Needed: 40 frames a year, each to hold the sight glass on the outside of an aluminium vacuum door.

Take the window's centre and the door's outer face as datum. The door has an upright opening, 50 × 100 mm with 10 mm corners. Over it lies a borosilicate pane, 80 × 130 × 10 mm, also with 10 mm corners, on an O-ring let into the door. A 1 mm rubber pad covers the pane's outer border and should be squeezed by about 15%. Six M5 threads wait in the door, at 47.5 mm to either side and at heights of −55, 0 and +55 mm.

Under vacuum the air presses the pane onto the door. During venting the pressure inside may rise 20 mbar above the room's, over the 64 × 114 mm within the seal. The view must not be narrowed.

To the right, a latch handle swings to within 60 mm of the centre.

The frame hardly carries the pane: the air does that, and venting pushes out with only 64 × 114 × 0.002 = 15 N. Its real task is to press evenly without cracking the glass.

So it rests on the door itself, and the depth of its pocket sets the squeeze. It is milled 0.15 mm shallower than glass and pad together, which takes 0.15 mm from the pad however hard the screws are tightened. One depth for all frames wouldn't do. Stock plate and rubber sheet can each be 0.2 mm off, more than the whole squeeze: with a thin pair the pad would no longer hold the pane down, and with a thick one the screws would load the glass. So each pane is measured with its pad before the pocket is finished, and the model takes the depth from that figure: 10.85 mm for the nominal 11 mm, and from 10.45 to 11.25 mm for the thinnest and thickest pairs. Frame, pane and pad then stay together. A new pane or pad is measured again, and the pocket is deepened or the frame's back skimmed to suit. The pocket leaves 0.5 mm round the pane, so a centred pane touches no metal at its edge.

I mill it from 6061 flat bar. It is on the air side, and 40 a year would not repay a casting pattern.

The opening repeats the door's 50 × 100 mm. Outside it measures 110 × 154 × 15 mm, which leaves 4.15 mm of lip over the pad (3.75 mm with the thickest pair), more than 4 mm of metal on each side of the screw holes, and 5 mm to the latch handle.

The model, in OpenSCAD:

```openscad
// Window frame.

$fn = 96;

clear_5 = 5.5;  // clearance hole
window = [50, 100];
glass = [80, 130];
glass_t = 10;
pair_t = 11;  // this frame's pane with its pad: enter the measured thickness
squeeze = 0.15;  // taken from the pad
window_holes = [for (x = [-47.5, 47.5], y = [-55, 0, 55]) [x, y]];
eps = 0.01;

module rounded_rectangle(size, r) {
    offset(r) square([size.x - 2 * r, size.y - 2 * r], center = true);
}

module window_frame() {
    difference() {
        linear_extrude(glass_t + 5)
            rounded_rectangle([glass.x + 30, glass.y + 24], 12);

        // glass pocket
        translate([0, 0, -eps])
            linear_extrude(pair_t - squeeze + eps)
                rounded_rectangle([glass.x + 1, glass.y + 1], 10);

        // window
        translate([0, 0, -eps])
            linear_extrude(glass_t + 5 + 2 * eps)
                rounded_rectangle(window, 10);

        for (p = window_holes)
            translate([p.x, p.y, -eps])
                cylinder(d = clear_5, h = glass_t + 5 + 2 * eps);
    }
}

window_frame();
```
